- Drives the rack that raises a small robot's fork by 60 mm, in about two turns.
- Shaft of the bought gearmotor: 3.98 mm across, 24 mm long from the motor's face, with a flat 1.5 mm from the axis on the last 19 mm. It bears at most 150 N along its axis.
- Rack: acetal, module 1, 20 degrees, 6 mm wide, between 12 and 18 mm from the motor's face; pitch line 5 mm from the shaft's axis.
- A push-on ring, 0.9 mm thick, goes on the shaft's end behind the part.
- Screw heads stand up to 3.7 mm from the motor's face.
- Tooth force: 23 N from the motor, 50 N when a pupil leans on the fork.
- Dry running, indoors, changed by hand in repair.
- Quantity: 2,000 a year.

Sixty millimetres in two turns means a pitch circle near 9 mm, so nine teeth of module 1. Nine plain 20 degree teeth would be undercut at the root. A profile shift of 0.5 cures that and puts the axis 4.5 + 0.5 = 5 mm from the rack's pitch line.

It is moulded in PA6, which runs dry on acetal with less wear than acetal on itself. Just above its root fillet the tooth is 1.7 mm thick, and the tip is 1.7 mm further out, so 50 N there gives 6 x 50 x 1.7/(6 x 1.7²) = 29 MPa. Nylon stands that.

A press fit could overload the gearbox along its shaft. The D-shaped bore therefore has 0.03 mm of play a side and slides on by hand, and the flat takes the torque. The length is 16 mm: it starts where the flat starts, 5 mm from the motor, and ends at 21 mm. That overlaps the rack on both sides and leaves 3 mm of shaft for the ring. A 0.3 mm chamfer at one end of the bore finds the shaft.

The model, in FreeCAD:

```python
"""Pinion. z = 0 is its end toward the motor, 5 mm from the motor's face; z runs away from the motor."""

import math
import FreeCAD as App
import Part
from FreeCAD import Vector

BREAK = 0.3  # lead-in chamfer of the bore
SHAFT_D = 3.98
SHAFT_FLAT = 1.5
MODULE, PRESSURE, BACKLASH = 1, 20, 0.15
PINION_TEETH, PINION_SHIFT, PINION_D, PINION_L = 9, 0.5, 11.5, 16
PINION_PLAY = 0.03  # a side: it slides on by hand to the end of the shaft's flat, which takes the torque


def polar(r, a):
    """The point at this radius and angle."""
    return Vector(r * math.cos(a), r * math.sin(a), 0)


pitch_r = MODULE * PINION_TEETH / 2
base_r, root_r = pitch_r * math.cos(math.radians(PRESSURE)), pitch_r + MODULE * (PINION_SHIFT - 1.25)
involute = lambda a: math.tan(a) - a
thick = MODULE * (math.pi / 2 + 2 * PINION_SHIFT * math.tan(math.radians(PRESSURE))) - BACKLASH
half = lambda r: thick / (2 * pitch_r) + involute(math.radians(PRESSURE)) - involute(math.acos(min(base_r / r, 1)))
point = lambda r, s: polar(r, s * half(r))
radii = [base_r + (PINION_D / 2 - base_r) * (k / 6) ** 2 for k in range(7)]

# root fillet, tangent to the root circle and to the radial foot of the flank
fillet_r = 0.3 * MODULE
centre_r = root_r + fillet_r
foot_r = math.sqrt(centre_r**2 - fillet_r**2)
root_a = half(root_r) + math.asin(fillet_r / centre_r)


def flank(s):
    """One side of the tooth, from the root circle to the tip."""
    centre, start, end = polar(centre_r, s * root_a), polar(root_r, s * root_a), point(foot_r, s)
    middle = centre + (start + end - centre * 2).normalize() * fillet_r
    curve = Part.BSplineCurve()
    curve.interpolate([point(r, s) for r in radii])
    return [
        Part.Arc(start, middle, end).toShape(),
        Part.LineSegment(end, point(base_r, s)).toShape(),
        curve.toShape(),
    ]


tooth = flank(-1)
tooth.append(Part.Arc(point(PINION_D / 2, -1), Vector(PINION_D / 2, 0, 0), point(PINION_D / 2, 1)).toShape())
tooth += reversed(flank(1))
pitch_a = 2 * math.pi / PINION_TEETH
tooth.append(Part.Arc(polar(root_r, root_a), polar(root_r, pitch_a / 2), polar(root_r, pitch_a - root_a)).toShape())

teeth = [
    e.rotated(Vector(0, 0, 0), Vector(0, 0, 1), 360 * k / PINION_TEETH)
    for k in range(PINION_TEETH)
    for e in tooth
]
pinion = Part.Face(Part.Wire(teeth)).extrude(Vector(0, 0, PINION_L))

# for the motor's D shaft
bore_r, flat_y = SHAFT_D / 2 + PINION_PLAY, SHAFT_FLAT + PINION_PLAY
flat_x = math.sqrt(bore_r**2 - flat_y**2)
left, right = Vector(-flat_x, flat_y, 0), Vector(flat_x, flat_y, 0)
bore = Part.Wire([
    Part.Arc(left, Vector(0, -bore_r, 0), right).toShape(),
    Part.LineSegment(right, left).toShape(),
])
pinion = pinion.cut(Part.Face(bore).extrude(Vector(0, 0, PINION_L)))
rim = [
    e for e in pinion.Edges
    if e.BoundBox.ZMax < 0.01 and all(v.Point.Length < bore_r + 0.01 for v in e.Vertexes)
]
pinion = pinion.makeChamfer(BREAK, rim)

result = pinion
Part.show(result)
```
